Design the sliding connection that brings suction from a fixed tube to a turning table. The table is an anodised aluminium disc that moves in 72° steps of 0.8 s, about 900 an hour. At each stop, a 5.5 mm port at radius 280 mm stands over the part.

Depths are from the disc's underside, on the part's upright axis:
- A fixed holder with a 20 mm bore runs from 21 to 49 mm down. The deck below it has an 18 mm hole.
- A coil spring, 26 mm outside and 1.6 mm wire, stands on the holder. It gives 18 N at a length of 14 mm and must keep the part on the disc.
- A tube fitting with 5 mm of M6 thread enters from below.
- A fixed M4 screw points at the axis 37 mm down, its tip 8 mm from it. It must stop the part from turning or jumping out, yet allow 3 mm of travel each way.

The part runs dry, in dust. One per machine, 360 a year.

Dry sliding on anodised aluminium decides the material: acetal, turned from rod. The load is light, 18 N on a 34 mm face, or about 0.02 MPa.

The head is 36 mm across, wide enough to cover the 26 mm spring, and 7 mm thick, which leaves the spring its 14 mm. The 19.8 mm stem has 0.2 mm of play in the bore. It is 37 mm long, so 23 mm of it is guided and its end stays 5 mm above the deck.

A 5 mm hole runs right through. It is also the tapping size for M6, so the fitting's thread, 8 mm deep, is cut into its lower end.

One slot is milled in the stem, 12 × 4.3 mm and 2.4 mm deep, centred 37 mm below the face. The screw's tip clears its floor by 0.5 mm, stops rotation, and allows 4 mm of travel up or down.

CAD program (build123d, mm):

```python
"""Vacuum shoe. Its face is z = 0. The disc slides on it, and brings one port over it at each step."""

from build123d import *

FACED = 16  # the disc's thickness
PITCH = {4: 0.7, 5: 0.8, 6: 1, 8: 1.25, 10: 1.5, 12: 1.75, 16: 2}  # metric coarse
DECK_Z = 740
TABLE_TOP = 805
VACUUM_BORE = 20
VACUUM_HEAD, VACUUM_STEM, VACUUM_THREAD = (36, 7), (VACUUM_BORE - 0.2, 37), 8  # the shoe: diameter and length
VACUUM_SLOT, VACUUM_SLOT_Z = (12, 4.3, 2.4), 12  # a screw's tip runs in it, so that the shoe neither turns nor jumps out
DISC_UNDER = TABLE_TOP - FACED
UP = (0, 0, 1)
RIGHT = (1, 0, 0)
FRONT = (0, -1, 0)
REAR = (0, 1, 0)
UNDER = (Align.CENTER, Align.CENTER, Align.MAX)
CUT = Mode.SUBTRACT
HERE = Location()


def facing(point, way, x=None):
    """A place at that point whose z points that way."""
    return Plane(point, x_dir=x or (REAR if abs(way[0]) > 0.9 else RIGHT), z_dir=way).location


def below(place, depth=0):
    """The same place, that much lower, looking down."""
    return place * Pos(0, 0, -depth) * Rot(180, 0, 0)


def bore(d, depth, *places, at=HERE):
    """Holes into the faces at those places; at is where the piece stands."""
    with Locations(*[at.inverse() * place for place in places]):
        Cylinder(d / 2, depth, align=UNDER, mode=CUT)


def turned(outline):
    """Revolves a half section of (diameter, z) or (diameter, z, chamfer) about z."""
    with BuildSketch(Plane.XZ) as half:
        Polygon(*[(corner[0] / 2, corner[1]) for corner in outline], align=None)
        for d, z, size in (corner for corner in outline if len(corner) == 3):
            chamfer(half.vertices().sort_by_distance((d / 2, z))[0], size)
    revolve(half.sketch, Axis.Z)


(head, thick), (stem, length), way = VACUUM_HEAD, VACUUM_STEM, 6 - PITCH[6]
with BuildPart() as shoe:
    turned([(way, -thick - length), (stem, -thick - length, 1), (stem, -thick), (head, -thick), (head, 0, 1), (way, 0)])
    bore(6, VACUUM_THREAD, below(HERE, thick + length))  # M6, for the fitting
    with BuildSketch(Plane(facing((0, -stem / 2, DECK_Z + VACUUM_SLOT_Z - DISC_UNDER), FRONT, UP))):
        SlotOverall(*VACUUM_SLOT[:2])
    extrude(amount=-VACUUM_SLOT[2], mode=CUT)

result = shoe.part
```
